Design the fixed axle of a hub motor that is held from one side only. Positions are along the axle from the tyre's middle, outward positive.

- The knuckle has a 16 mm reamed bore from −40 to a step at −86, with a 13 mm hole beyond. A clamp plate 15 mm wide, centred at −61.5, bears 6 mm from the axis.
- Two bearings, 17 × 12 mm, occupy −29 to −17 and 5 to 17. Their inner rings must slide on.
- A 17 mm seal lip runs at −31.5.
- The stator's carrier, with a 22 mm bore, fills −7 to 3 and passes on up to 14 N m.
- A 6 mm cable comes from the knuckle's end; its wires emerge between inner bearing and carrier.
- The outer end must hold a mandrel that guides the magnets home.
- A kerb puts 3 kN across the wheel's middle.
- Rain and road salt reach the axle up to the seal.
- 200 a year.

The kerb decides the material. At the knuckle's mouth it bends the axle with 3 kN × 40 mm = 120 N m. An 8 mm bore for the cable leaves the 16 mm stub a modulus of 377 mm³, so the stress is about 320 MPa. 42CrMo4, tempered to 34 HRC, yields at about 850.

The axle is turned from both ends, milled, hardened, then ground on stub, seal land and bearing seats in line. Nickel protects the part outside the seal; the stub is 15.95 mm to leave room for it.

The clamping flat is 2 mm deep with R3 ends, and starts 11 mm inside the knuckle, away from the worst bending. A 3 mm arc blends the stub into the seal land.

A 24 mm collar from −17 to −7 locates bearing and carrier, and gives metal round the 7 mm cross hole for the wires. The carrier's seat is 22.05 mm for a press fit, and is knurled. The bore stops at −8, which leaves solid steel behind the M8 thread for the mandrel.

The model, in build123d:

```python
"""Axle. Hollow for the motor's cable, which comes out of the collar; the flat, which ends well inside the knuckle, and the cross hole face +x."""

from build123d import *

TRACK = 566
PITCH = {3: 0.5, 4: 0.7, 5: 0.8, 6: 1, 8: 1.25}
KNUCKLE_X = 234
KNUCKLE_OUT = 29.5
KNUCKLE_NOSE = (26, 9)
AXLE_STOP = 37
AXLE_PLATE = (15, 40, 10)
AXLE_PLATE_X = 17
BEARING, BEARING_SEATS = (17, 40, 12), (16.99, 39.98)  # 6203-2RS: the turning ring is pressed into N7, the standing one slides on g6
OUTER_BEARING_Z = 5
INNER_BEARING_Z = -29
SEAL_LAND = 16.96
AXLE_D, AXLE_FLAT, AXLE_BORE, AXLE_PLAY, AXLE_CROSS = 16, 6, 8, 0.05, 7  # nickel takes 0.03 of the play
AXLE_BLEND, AXLE_FLAT_R = 3, 3  # length of the arc from stub to land, and radius at the flat's ends
KNUCKLE_FACE = KNUCKLE_X - TRACK / 2
AXLE_SHOULDER, LAND_END = KNUCKLE_FACE + KNUCKLE_NOSE[1], INNER_BEARING_Z - 0.5
AXLE_END, AXLE_TIP = KNUCKLE_FACE - AXLE_STOP, OUTER_BEARING_Z + BEARING[2]
AXLE_FLAT_L, AXLE_FLAT_Z = AXLE_PLATE[0] + 0.4, KNUCKLE_FACE - KNUCKLE_OUT + AXLE_PLATE_X
GUIDE_THREAD = (8, 12, 16)  # in the axle's tip, for the mandrel that centres the shell while the magnets pull it home
COLLAR_D, COLLAR = 24, (INNER_BEARING_Z + BEARING[2], -7)
CROSS_Z = sum(COLLAR) / 2
CARRIER_BORE = 22
CARRIER_PRESS = 0.05


def aim(at, way, x=None):
    """The place at a point with its z along a direction."""
    return Plane(at, x_dir=x, z_dir=way).location


X = Vector(1, 0, 0)
ON_FLOOR = (Align.CENTER, Align.CENTER, Align.MIN)


def half_section(*points):
    """A closed outline of (radius, z), to revolve about Z."""
    with BuildSketch(Plane.XZ) as section:
        with BuildLine():
            Polyline(*points, close=True)
        make_face()
    return section.sketch


def tapped(m, thread, drilled):
    """Half section of a blind tapped hole that goes down from z = 0."""
    core = (m - PITCH[m]) / 2
    return half_section((0, 0), (m / 2, 0), (m / 2, -thread), (core, -thread), (core, -drilled), (0, -drilled))


grip, land, seat, collar, hub = (AXLE_D - AXLE_PLAY) / 2, SEAL_LAND / 2, BEARING_SEATS[0] / 2, COLLAR_D / 2, (CARRIER_BORE + CARRIER_PRESS) / 2
hole, blend = revolve(tapped(*GUIDE_THREAD), Axis.Z), [(grip, AXLE_SHOULDER), (land, AXLE_SHOULDER + AXLE_BLEND)]
with BuildPart() as axle:
    with BuildSketch(Plane.XZ):
        with BuildLine():
            TangentArc(*blend, tangent=(0, 1))
            Polyline(
                blend[1], (land, LAND_END), (seat, LAND_END), (seat, COLLAR[0]), (collar, COLLAR[0]), (collar, COLLAR[1]), (hub, COLLAR[1]), (hub, OUTER_BEARING_Z - 1), (hub - 0.3, OUTER_BEARING_Z),
                (seat, OUTER_BEARING_Z), (seat, AXLE_TIP - 1), (seat - 0.5, AXLE_TIP), (0, AXLE_TIP), (0, COLLAR[1] - 1), (AXLE_BORE / 2, COLLAR[1] - 1),
                (AXLE_BORE / 2, AXLE_END), (grip - 0.6, AXLE_END), (grip, AXLE_END + 1), blend[0])
        make_face()
    revolve(axis=Axis.Z)
    with BuildSketch(Plane.XZ), Locations((AXLE_FLAT, AXLE_FLAT_Z)):
        RectangleRounded(AXLE_D, AXLE_FLAT_L + 2 * AXLE_FLAT_R, AXLE_FLAT_R, align=(Align.MIN, Align.CENTER))
    extrude(amount=AXLE_D, both=True, mode=Mode.SUBTRACT)
    with Locations(aim((0, 0, CROSS_Z), X)):
        Cylinder(AXLE_CROSS / 2, COLLAR_D, align=ON_FLOOR, mode=Mode.SUBTRACT)
    with Locations((0, 0, AXLE_TIP)):
        add(hole, mode=Mode.SUBTRACT)

result = axle.part
```
